The worm in this drive fits on a bought motor's shaft and turns an acetal wheel, in grease. It runs at 1,950 rpm under peak load, at about 2,110 rpm at the rated push and faster under less.

Positions run along the shaft from the point opposite the wheel's axis, positive toward the motor. The wheel has 24 teeth, 12 mm wide, on an 18.255 mm pitch radius; its axis is 22.755 mm away at 90°. Its teeth suit a right-handed single-start worm of 9.59° lead angle, 4.78 mm axial pitch and 20° flanks. They are 2.84 mm thick at the pitch line, 1.5 mm high above it, and want 0.25 mm of backlash.

The motor's shaft is 8 mm, ends at +19.5 mm and is cross-drilled 2 mm at +25 mm for a spring pin. The motor's face is at +33 mm and its spigot ends at +30.5 mm. At the other end a bronze bush of 5 mm bore spans −20.5 to −12.5 mm.

Peak loads are 0.4 N m, 320 N of thrust, which the motor's bearing takes, and 150 N sideways. Make 50,000 a year.

All the features are round or helical, so this is a turned part, in quenched and tempered C45 for strength at a thin root. Polishing the flanks spares the plastic wheel.

The pitch diameter is 9 mm, fixed by the centre distance. The wheel's thick teeth leave 4.78 − 2.84 − 0.25 = 1.69 mm for the steel thread. It is 12 mm outside and 5.25 mm at the root, and 16 mm long, where contact reaches only about 4 mm either side of the middle.

With supports at the tip bush and the motor's face, sideways load and off-centre thrust bend the root with about 2.5 N m. That is 175 MPa, well under C45's yield point, but it reverses with every turn, and at sharp root corners plain C45 would endure only about 140 MPa. So those corners have a 0.4 mm radius, which stays below the wheel's tips, and the bar is quenched and tempered before turning; together they raise the limit to about 210 MPa.

A 4.97 mm journal runs to −20.5 mm in the bush. Toward the motor, a neck gives the threading tool its run-out, then a 12 mm hub holds an 8 mm socket 12 mm deep. The hub ends at +30 mm, 0.5 mm short of the spigot. A 2 mm cross hole at +25 mm takes the pin, which carries both torque and thrust.

The part in build123d (millimetres):

```python
"""Worm. The motor's front ball bearing takes its thrust, 320 N at peak."""

from math import asin, cos, degrees, pi, radians, tan
from build123d import *

MODULE = 1.5
PRESSURE = 20
THICKEN = 0.45
BACKLASH = 0.25
WORM_PITCH_D = 9
HELIX = degrees(asin(MODULE / WORM_PITCH_D))
WORM_LEAD = pi * MODULE / cos(radians(HELIX))
WORM_D, WORM_ROOT = WORM_PITCH_D + 2 * MODULE, WORM_PITCH_D - 2.5 * MODULE
WORM_TIP, WORM_HALF, WORM_HUB, WORM_END, JOURNAL_D, SOCKET_L, CROSS_PIN_Y, CROSS_PIN_D = -20.5, 8, 13, 30, 4.97, 12, 25, 2
WORM_ROOT_R = 0.4  # with tempered steel, lets the root bear bending that reverses every turn
SHAFT_D = 8


def turned(*outline):
    """A body of revolution about z from (diameter, z) corners."""
    with BuildPart() as part:
        with BuildSketch(Plane.XZ):
            Polygon(*[(d / 2, z) for d, z in outline], align=None)
        revolve(axis=Axis.Z)
    return part.part


def grooves(pitch_d, width, floor_d, open_d, flank, lead, start, turns, floor_r):
    """The turns of a right-handed thread groove that has this width at the pitch diameter and this radius in its floor's corners."""
    floor, mouth = (width / 2 + way * abs(d - pitch_d) / 2 * tan(radians(flank)) for d, way in ((floor_d, -1), (open_d, 1)))
    with BuildPart() as turn:
        with BuildLine():
            Helix(lead, lead, pitch_d / 2)
        with BuildSketch(Plane.XZ) as section:
            Polygon((floor_d / 2, -floor), (open_d / 2, -mouth), (open_d / 2, mouth), (floor_d / 2, floor), align=None)
            fillet(section.vertices().group_by(Axis.X)[0], floor_r)
        sweep(is_frenet=True)
    return [Pos(0, 0, start + k * lead) * turn.part for k in range(turns)]


neck = WORM_ROOT - 0.075
with BuildPart() as part:
    Cylinder(WORM_D / 2, 2 * WORM_HALF)
    add(grooves(WORM_PITCH_D, WORM_LEAD / 2 + THICKEN + BACKLASH, WORM_ROOT, WORM_D + 0.4, PRESSURE, WORM_LEAD, -3.25 * WORM_LEAD, 7, WORM_ROOT_R), mode=Mode.SUBTRACT)
    add(turned((0, WORM_TIP), (JOURNAL_D - 1, WORM_TIP), (JOURNAL_D, WORM_TIP + 0.5), (JOURNAL_D, -WORM_HALF), (0, -WORM_HALF)))
    add(turned((0, WORM_HALF), (neck, WORM_HALF), (neck, WORM_HUB), (WORM_D, WORM_HUB), (WORM_D, WORM_END),
               (SHAFT_D, WORM_END), (SHAFT_D, WORM_END - SOCKET_L), (0, WORM_END - SOCKET_L)))
    with Locations(Plane((0, 0, CROSS_PIN_Y), z_dir=(1, 0, 0))):
        Hole(CROSS_PIN_D / 2)

result = part.part
```
